A coil spring presses each driven wheel of an indoor vehicle to the floor, and this part centres one end of it. The spring is 52 mm outside, of 5 mm wire, and pushes with 270 to 570 N. On its other side the seat rests either on the 12 mm wide edge of a steel plate or under a 45 mm wide steel bar, each with an M6 thread on the spring's axis. A rubber buffer, 25 mm in diameter, stands inside the spring against the seat and takes the bump at full travel. Its M6 stud is 18 mm long, goes through the seat and must stand out about 9 mm beyond it. We need 400 a year.

The seat has to centre the spring, spread its load over a narrow edge and let the buffer's stud hold everything. All its features are round about one axis, so it is turned from 6061 bar in one piece.

The flange is 56 mm across, 2 mm beyond the spring all round, and 4 mm thick. The spigot is 40 mm in diameter. The spring's inside is 42 mm, so it has 1 mm of room all round. The total height is 9 mm, which leaves 9 mm of the 18 mm stud beyond the seat. That height also helps on the 12 mm edge, where the seat overhangs on both sides: the spigot makes it 9 mm thick there, not 4. Outside the spigot, 570 N on a 3.5 mm lever bends the flange with only about 6 MPa. The 6.6 mm bore clears the M6 stud, and a 1 mm chamfer leads the spring on.

The model, in FreeCAD:

```python
"""Spring seat."""

import FreeCAD as App
import Part
from FreeCAD import Vector

CLEAR = {2.5: 2.9, 3: 3.4, 4: 4.5, 5: 5.5, 6: 6.6, 8: 9, 10: 11}
SEAT_T = 4
SPRING_D = 52
SPRING_WIRE = 5
SEAT_H = 9


def lathed(profile):
    """A body of revolution from corners (diameter, z) or (diameter, z, chamfer)."""
    spots, points = [Vector(p[0] / 2, 0, p[1]) for p in profile], []
    for k, (p, spot) in enumerate(zip(profile, spots)):
        if len(p) > 2:
            for j in (k - 1, k + 1):
                direction = spots[j % len(spots)] - spot
                direction.normalize()
                points.append(spot + direction * p[2])
        else:
            points.append(spot)
    face = Part.Face(Part.makePolygon(points + [points[0]]))
    return face.revolve(Vector(0, 0, 0), Vector(0, 0, 1), 360)


flange, spigot = SPRING_D + 4, SPRING_D - 2 * SPRING_WIRE - 2
seat = lathed([
    (CLEAR[6], 0),
    (flange, 0, 0.5),
    (flange, SEAT_T, 0.5),
    (spigot, SEAT_T),
    (spigot, SEAT_H, 1),
    (CLEAR[6], SEAT_H),
])

result = seat
Part.show(result)
```
